- Covers a robot's roll motor and the cable plugs beside it against spatter and knocks.
- Datum: the motor's axis, where it leaves the gear case; x forward.
- Motor with gearhead: 60 mm square, ending at x = 174. It is turned 40° about its axis, so that its corners reach 40 mm up, down and to both sides. Its plug stands out 44 mm from the axis at x = 141, down to the left.
- Mounting face: flat, parallel to the axis, 60 mm to its right. Two M4 threads at x = 18 and 34, 39 mm below the axis.
- A 20 mm cable loom comes out of that face at x = 72, 57 mm below the axis. It stays plugged in when the cover is removed.
- The housing's barrel lies above: its axis is 72 mm to the right and 86 mm up. It is 178 mm across at x = 18 and narrows to 162 mm at x = 110, where a ring of 158 mm follows, up to x = 123. From x = 126 a tube of 110 mm turns on the same axis.
- The cover comes off forward.
- 30 a year.

The shape has to wrap a motor, dodge a barrel and leave a way out for the loom. Printing in PA12 makes it in one piece without a mould, which 30 a year would not repay. Black nylon also hides soot.

It is a box with 3 mm walls, open towards the gear case, reaching to x = 184. That leaves 7 mm inside ahead of the motor. Only the floor is thinner: 2.4 mm at the open end, and 2 mm where it slants up at the front. The top is hollowed round the barrel, narrowing with it, with at least 1.5 mm to spare, and by 5 mm round the turning tube. The upright corner at the front left is cut off at a slant.

In the wall on the mounting face a 24 mm slot runs from the open end to the loom. The hood can slide forward off it with the plugs left in. The two screws sit on the same wall, inside the box, so two 9 mm holes in the opposite wall let the key through.

The model, in build123d:

```python
"""Cable hood."""

import math
from functools import cache
from types import SimpleNamespace
from build123d import *

J4_Z = 195
ELBOW_FRONT = 242
GEAR_CASE_FRONT = 132
PITCH = {3: 0.5, 4: 0.7, 5: 0.8, 6: 1, 8: 1.25, 10: 1.5, 12: 1.75, 16: 2, 20: 2.5, 24: 3}
CLEARANCE = {3: 3.4, 4: 4.5, 5: 5.5, 6: 6.6, 8: 9, 10: 11, 12: 13.5, 16: 17.5}
CUT = Mode.SUBTRACT
WAYS = {"+x": (1, 0, 0), "-x": (-1, 0, 0), "+y": (0, 1, 0), "-y": (0, -1, 0), "+z": (0, 0, 1), "-z": (0, 0, -1)}


def facing(way, x=0, y=0, z=0):
    """A place whose z looks that way. Its x, y are the piece's x, y for "+z"; x, z for "-y"; y, z for "+x"."""
    return Plane(origin=(x, y, z), x_dir=(0, 1, 0) if way[1] == "x" else (1, 0, 0), z_dir=WAYS[way]).location


def lifted(places, height):
    return [place * Pos(0, 0, height) for place in places]


def rectangle(x0, x1, y0, y1, r=0):
    return [(x0, y0, r), (x1, y0, r), (x1, y1, r), (x0, y1, r)]


def outline(points):
    """A face through corners (x, y), (x, y, radius) or (x, y, -chamfer); a number gives a disc of that diameter."""
    if not isinstance(points, list):
        return Face(Wire.make_circle(points / 2))
    spots, runs = [Vector(*q[:2]) for q in points], []
    for k, (at, corner) in enumerate(zip(spots, points)):
        size = corner[2] if len(corner) > 2 else 0
        back, on = (spots[k - 1] - at).normalized(), (spots[(k + 1) % len(spots)] - at).normalized()
        half = math.radians(back.get_angle(on)) / 2
        leg = size / math.tan(half) if size > 0 else -size
        runs.append((at + back * leg, at + (back + on).normalized() * (size / math.sin(half) - size) if size > 0 else None, at + on * leg))
    edges = []
    for (start, crown, end), following in zip(runs, runs[1:] + runs[:1]):
        if crown is not None:
            edges.append(Edge.make_three_point_arc(start, crown, end))
        elif (end - start).length > 1e-6:
            edges.append(Edge.make_line(start, end))
        if (following[0] - end).length > 1e-6:
            edges.append(Edge.make_line(end, following[0]))
    face = Face(Wire(edges))
    return face if face.normal_at().Z > 0 else -face


def slab(points, low, high, place=Pos(), edge=0):
    """An outline extruded from low to high along the place's z; edge rounds the rim at high."""
    solid = Solid.extrude(Pos(0, 0, low) * outline(points), (0, 0, high - low))
    return place * (solid.fillet(edge, solid.edges().group_by(Axis.Z)[-1 if high > low else 0]) if edge else solid)


def prism(points, low, high, places=Pos(), mode=Mode.ADD, edge=0):
    solid = slab(points, low, high, edge=edge)
    add([place * solid for place in (places if isinstance(places, list) else [places])], mode=mode)


def half_section(profile):
    return outline([(q[0] / 2, *q[1:]) for q in profile])


def round_body(profile, place=Pos()):
    """A profile of corners (diameter, z) revolved about the place's z."""
    return place * Solid.revolve(Rot(90, 0, 0) * half_section(profile), 360, Axis.Z)


def note(p, kind, **sizes):
    p.features = getattr(p, "features", []) + [SimpleNamespace(kind=kind, **sizes)]


def drill(p, places, d, depth, blind=False, tap=0, ream=False, sink=0, above=0, point=0.182):
    """Holes down from each place. tap: the thread's depth; sink: a countersink's diameter; above: how far a rough face may stand over the place; point: the cone's height, in diameters."""
    core = round(d - PITCH[d], 1) if tap else d
    steps = [(0, above), (max(d, sink), above)] + ([(sink, 0)] if sink and above else []) + ([(d, (d - sink) / 2)] if sink else [])
    steps += [(d, -tap), (core, -tap), (core, -depth)] if tap and blind else [(d, -depth)]
    bit = round_body(steps + [(0, -depth - core * point * blind)])
    add([place * bit for place in places], mode=CUT)
    for place in places:
        note(p, "hole", place=place, d=d, core=core, depth=depth, blind=blind, tap=tap, ream=ream, sink=sink, above=above)


def finished(p):
    """The builder's part, with the record of its features that the machine programs read."""
    part = p.part
    part.record = Record(getattr(p, "features", []), getattr(p, "panels", None), getattr(p, "profile", None))
    return part


class Record:
    """Features, sheet panels and turned profile of a piece; all its copies share one."""

    def __init__(self, features, panels, profile):
        self.features, self.panels, self.profile = features, panels, profile

    def __deepcopy__(self, memo):
        return self


J4_AXIS = facing("+x", 0, 0, J4_Z)
LOOM_PORT = (204, 52)
CABLE_HOOD_SCREWS = [facing("+y", x, 12, z) for x, z in [(150, 70), (166, 70)]]


@cache
def make_cable_hood():
    """The black cover over the roll motor and the loom's plugs. It slides off forward, under the turning tube.
    x is forward, y left, z up; the brief's datum, where the motor's axis leaves the gear case, is at (132, 72.3, 108.8)."""
    left = facing("+y", y=12)
    shape = lambda w: [(x, -z, r) for x, z, r in [(GEAR_CASE_FRONT + 5.5 - 2 * w, 34 + w, 0), (270, 20 + w, 50 - w), (316 - w, 56, 30 - w), (316 - w, 158 - w, 20 - w), (GEAR_CASE_FRONT + 5.5 - 2 * w, 158 - w, 0)]]
    corner = lambda w: slab(rectangle(-60, 60, -w, 40), 0, 180, Pos(295, 109) * Rot(0, 0, -36))
    with BuildPart() as p:
        prism(shape(0), 0, 112, left)
        fillet([e for e in p.edges().group_by(Axis.Y)[-1] if e.center().X > GEAR_CASE_FRONT + 10], 16)
        add(corner(0), mode=CUT)
        room = slab(shape(3), 3, 109, left)
        add(room.fillet(13, [e for e in room.edges().group_by(Axis.Y)[-1] if e.center().X > GEAR_CASE_FRONT + 10]) - corner(3), mode=CUT)
        add(round_body([(0, 120), (181, 120), (181, 150), (165, ELBOW_FRONT + 16), (120, ELBOW_FRONT + 18), (120, 330), (0, 330)], J4_AXIS), mode=CUT)
        prism(rectangle(120, LOOM_PORT[0] + 14, LOOM_PORT[1] - 12, LOOM_PORT[1] + 12, 11), -20, 0, facing("-y"), CUT)
        drill(p, lifted(CABLE_HOOD_SCREWS, 3), CLEARANCE[4], 3)
        prism(9, 90, 113, CABLE_HOOD_SCREWS, CUT)
    return finished(p)


result = make_cable_hood()
```
